Chips and coolant on a machine tool's rail must be wiped off ahead of the carriage at up to 2 m/s, while surplus grease gets out and the two end seals together drag less than 15 N. Measured from its middle plane and the bed, the rail is 34 mm wide and 29 high, with ball grooves of 3.3 mm radius centred 16.6 out, 19.4 and 29.1 up, and a waist 12 out; below 9.7 up, side seals butt against this seal's back. It is carried by a 1 mm steel plate lying flat on a cap 67 mm wide, from 7.5 to 46.5 up, and clamped at 39 up by an M6 thread and a washer 12 mm across and 1.6 thick; at its foot two hooks, 7 mm wide and centred 26.5 out, bend back and catch on lugs under the cap. 120,000 are needed a year.

Nitrile rubber stands oil and grease, and I vulcanise it straight onto the steel plate, whose back stays bare against the mould and later against the cap.

The seal is 3 mm thick, and its lip stands out another 1.5 mm. The lip follows the rail's section down to the side seals, grooves included, and points outward at 15 degrees: that way it scrapes dirt off in front but lifts for grease pushed from behind. Room behind it, 1 mm at the back, lets it bend. Its free edge is 0.2 mm smaller than the rail nearly all round, a light grip for the sake of drag, and ends in a 0.8 mm flat that can be moulded cleanly. Only in the two corners where the rail's head meets its waist does the grip reach 0.5 mm, as the lip leaves out the rail's small chamfer there.

Beside the rail's foot there is no lip. The rubber just clears the rail by 0.1 mm and gives the side seals a face to butt on. A pocket 11.6 mm wide grips the washer.

CAD program (FreeCAD, mm):

```python
"""End seal. Back on y = 0, where the core lies bare. The feet, on which the side seals butt, just clear the rail."""

import math

import FreeCAD as App
import Part
from FreeCAD import Vector

RAIL_W, RAIL_H, WAIST_W, RAIL_TOP_W = 34, 29, 24, 25
FOOT_H, FOOT_CHAMFER, GROOVE_LEAD = 5.5, 0.7, 2
SHOULDER_ANGLE = 15  # leaves each groove wider than a ball's contact patch at the static rating
BALL_D, GROOVE_R, CONTACT_ANGLE, PRELOAD = 6.35, 3.3, 45, 0.01  # the preload is set by the choice of ball grade
ROW_X, ROW_MID_Z, ROW_SPAN = 16.5, 24.25, 9.5
BOTTOM_Z = 7.5
LEG_X = 16.2
REBATE_Z = 9.7
UPPER_SCREW, LOWER_SCREW = (15, 40.5), (28, ROW_MID_Z)
CAP_W = 67
CAP_TOP_Z = 46.5
CAP_T = 12
CAP_TOP_R = 2.5
CAP_CHAMFER = 2.5
PORT_Z = 39
DRAFT = 0.6
PLAY = 0.1
SHUT_OFF = 3
SEAL_T, SEAL_EDGE_R = 3, 0.8
LIP_OUT, LIP_TIP, LIP_RELIEF, LIP_GRIP = 1.5, 0.8, 1, 0.2  # the lip points outward at 15 degrees to the rail, and bends
CORE_T, CORE_INSET, CORE_GAP, CORE_R, CORE_Z, KEY_HOLE_D = 1, 1.4, 2.2, 1, 10.5, 4
HOOK_X, HOOK_Z, HOOK_W, HOOK_R = 26.5, 7.8, 7, 0.5
WASHER_D = 12
ROWS = [(side, level) for side in (1, -1) for level in (1, -1)]
SCREWS = [(side * x, z) for x, z in (UPPER_SCREW, LOWER_SCREW) for side in (1, -1)]
GROOVE_OFFSET = GROOVE_R - BALL_D / 2 + PRELOAD / 2
FLARE_Z = FOOT_H + (RAIL_W - WAIST_W) / 2


def row_point(side, level, distance=0, angle=0):
    """(x, z) at a distance from a loaded row's centre line, away from the rail's head."""
    return (side * (ROW_X + distance * math.cos(math.radians(angle))),
            ROW_MID_Z + level * (ROW_SPAN / 2 + distance * math.sin(math.radians(angle))))


RAIL_GROOVES = [row_point(*row, GROOVE_OFFSET, CONTACT_ANGLE) for row in ROWS]


def mirrored(half):
    """A whole outline from its right half."""
    return half + [(-x, z) for x, z in reversed(half)]


def flat_face(points):
    """A face through (x, z) points, lying in the XY plane."""
    return Part.Face(Part.makePolygon([Vector(x, z, 0) for x, z in points + points[:1]]))


def upright(face, distance=0):
    """A flat face stood up, at a distance from the seal's back."""
    return face.rotated(Vector(0, 0, 0), Vector(1, 0, 0), 90).translated(Vector(0, -distance, 0))


def rail_section(root=True):
    """The rail's section, lying flat, with a chamfer in the head's root."""
    w, waist, top = RAIL_W / 2, WAIST_W / 2, RAIL_TOP_W / 2
    slope = math.tan(math.radians(SHOULDER_ANGLE))
    neck, head = top + GROOVE_LEAD, RAIL_H - GROOVE_LEAD * slope
    under, chin = 2 * ROW_MID_Z - head, 2 * ROW_MID_Z - RAIL_H
    corner = [(waist, chin - (top - waist)), (top, chin)] if root else [(waist, chin - (top - waist) * slope)]
    section = flat_face(mirrored([(w - FOOT_CHAMFER, 0), (w, FOOT_CHAMFER), (w, FOOT_H),
                                  (waist, FLARE_Z), *corner, (neck, under), (w, under),
                                  (w, head), (neck, head), (top, RAIL_H)]))
    grooves = [Part.Face(Part.Wire(Part.makeCircle(GROOVE_R, Vector(x, z, 0)))) for x, z in RAIL_GROOVES]
    return section.cut(grooves).Faces[0]


def rail_opening(gap):
    """The rail's section, grown all round by a gap."""
    return rail_section().makeOffset2D(gap).Faces[0]


def rail_notch(gap):
    """The right half of a plain polygon that keeps roughly a gap from the rail, from the top down."""
    head, waist = RAIL_W / 2 + gap, WAIST_W / 2 + gap
    return [(RAIL_TOP_W / 2 + gap, RAIL_H + gap), (head, RAIL_H + gap - (RAIL_W - RAIL_TOP_W) / 2), (head, ROW_MID_Z - gap),
            (waist, ROW_MID_Z - gap - (head - waist)), (waist, FLARE_Z + gap / 2)]


def cap_outline(inset=0):
    """The corners of the cap, with its bottom chamfers."""
    w, bottom, top = CAP_W / 2 - inset, BOTTOM_Z + inset, CAP_TOP_Z - inset
    return mirrored([(w - CAP_CHAMFER, bottom), (w, bottom + CAP_CHAMFER), (w, top)])


CORE_X, BEND_Z = CAP_W / 2 - CORE_INSET, HOOK_Z + CORE_T + HOOK_R


def core_outline(hook_end):
    """The corners of a core, with its hooks ending at that z."""
    inner, outer = HOOK_X - HOOK_W / 2, HOOK_X + HOOK_W / 2
    return mirrored(rail_notch(CORE_GAP) + [(LEG_X, CORE_Z), (inner, CORE_Z), (inner, hook_end), (outer, hook_end),
                                            (outer, CORE_Z + CORE_R), (CORE_X, CORE_Z + 2 * CORE_R), (CORE_X, CAP_TOP_Z - CORE_INSET)])


def hook_room(x):
    """The room for the bend of a hook, which leaves the seal through its back."""
    r = HOOK_R + CORE_T
    bend = Part.makeCylinder(r, HOOK_W, Vector(x - HOOK_W / 2, HOOK_R, BEND_Z), Vector(1, 0, 0))
    quarter = Part.makeBox(HOOK_W, 2 * r, 2 * r, Vector(x - HOOK_W / 2, HOOK_R - 2 * r, BEND_Z - 2 * r))
    return bend.common(quarter)


def core_room():
    """The room that the core takes up in the seal. The seal fills the core's key holes."""
    plate = upright(flat_face(core_outline(BEND_Z))).extrude(Vector(0, -CORE_T, 0))
    corners = [e for e in plate.Edges
               if e.BoundBox.YLength > CORE_T / 2 and e.CenterOfMass.z > BEND_Z + PLAY]
    plate = plate.makeFillet(CORE_R, corners)
    plate = plate.cut([Part.makeCylinder(KEY_HOLE_D / 2, CORE_T, Vector(x, 0, z), Vector(0, -1, 0)) for x, z in SCREWS])
    return plate.fuse([hook_room(HOOK_X), hook_room(-HOOK_X)]).removeSplitter()


def funnel(*stations):
    """A solid round the rail above the side seals, through each (gap to the rail, distance from the seal's back)."""
    wires = []
    for gap, distance in stations:
        section = rail_section(root=False).makeOffset2D(gap, 2)  # sharp corners
        bottom = REBATE_Z + distance * math.tan(math.radians(SHUT_OFF))
        above = Part.makeBox(2 * RAIL_W, 2 * RAIL_H, 2, Vector(-RAIL_W, bottom, -1))
        wires.append(upright(section.common(above).Faces[0], distance).OuterWire)
    return Part.makeLoft(wires, True, True)


def lip_relief():
    """The room behind an end seal's lip."""
    return funnel((LIP_RELIEF, 0), (-LIP_GRIP, SEAL_T + LIP_OUT))


# Plate, with rounded top corners and front edge
seal = upright(flat_face(cap_outline(CAP_T * math.tan(math.radians(DRAFT))))).extrude(Vector(0, -SEAL_T, 0))
seal = seal.makeFillet(CAP_TOP_R, [e for e in seal.Edges
                                   if e.BoundBox.YLength > SEAL_T / 2 and e.CenterOfMass.z > CAP_TOP_Z - CAP_TOP_R])
seal = seal.makeFillet(SEAL_EDGE_R, [e for e in seal.Edges if e.CenterOfMass.y < -SEAL_T + 0.01])
seal = seal.cut(upright(rail_opening(PLAY)).extrude(Vector(0, -SEAL_T, 0)))

# Lip
seal = seal.fuse(funnel((LIP_RELIEF, SEAL_T), (LIP_TIP - LIP_GRIP, SEAL_T + LIP_OUT))).removeSplitter()
seal = seal.cut(lip_relief())

# Core, and the port's washer, which sits on it
seal = seal.cut(core_room())
seal = seal.cut(Part.makeCylinder(WASHER_D / 2 - LIP_GRIP, SEAL_T, Vector(0, -SEAL_T, PORT_Z), Vector(0, 1, 0)))

result = seal.removeSplitter()
Part.show(result)
```
